- Leads rinse water by gravity from the back of a wafer dryer's bowl to a hose behind the cabinet.
- Inlet: a 28.5 mm hole in the bowl's 316L rear plate, centred 77.5 mm above the bench. The plate's top leans 10° to the rear.
- Cabinet's rear face: 321 mm behind the inlet, with an opening 40 mm wide centred 72 mm above the bench. The cabinet's tray floor is 13 mm above the bench.
- Outside, a hose of 1-1/4 in (31.75 mm) bore pushes straight on. Fittings may stand out up to 140 mm.
- The bowl sways on rubber isolators and takes the pipe with it; the pipe must not strike the cabinet.
- Flow: at most 8 l/min of deionized water, which must pick up no rust or ions. A blocked hose leaves the pipe full, at up to 0.12 bar.
- Quantity: 120 a year.

A straight piece of 316L tube, 31.75 × 1.6 mm, meets both ends. Its outside takes the hose without an adapter. Its 28.55 mm bore matches the plate's hole, so no ledge holds water.

The pipe doesn't follow the plate's 10°. Over 321 mm it would drop 57 mm, and its underside would end 5 mm above the bench, below the tray floor. It falls 1° instead, which brings it to the middle of the rear opening with 4 mm free all round for the sway. Running full at that slope it passes about 19 l/min (Manning, n = 0.01), more than twice the flow.

The front end is sawn 9° off square, the difference between the two slopes, so it sits flat on the plate for welding. The length of 360 mm leaves 39 mm outside the cabinet for hose and clamp. Sawing is the only shaping; electropolishing follows the welding.

CAD program (CadQuery, mm):

```python
"""Drain pipe. The origin is the inlet's centre on the plate's rear face; z runs along the pipe to the hose, and y points down."""

import cadquery as cq

TILT = 10
DRAIN_D = 31.75
DRAIN_WALL = 1.6
DRAIN_FALL = 1
DRAIN_L = 360

pipe = (
    cq.Workplane("XY", origin=(0, 0, -10))
    .circle(DRAIN_D / 2)
    .circle(DRAIN_D / 2 - DRAIN_WALL)
    .extrude(DRAIN_L + 10)
)

below = (
    cq.Workplane("XY")
    .rect(2 * DRAIN_D, 2 * DRAIN_D)
    .extrude(-20)
    .rotate((0, 0, 0), (1, 0, 0), DRAIN_FALL - TILT)
)

result = pipe.cut(below)
```
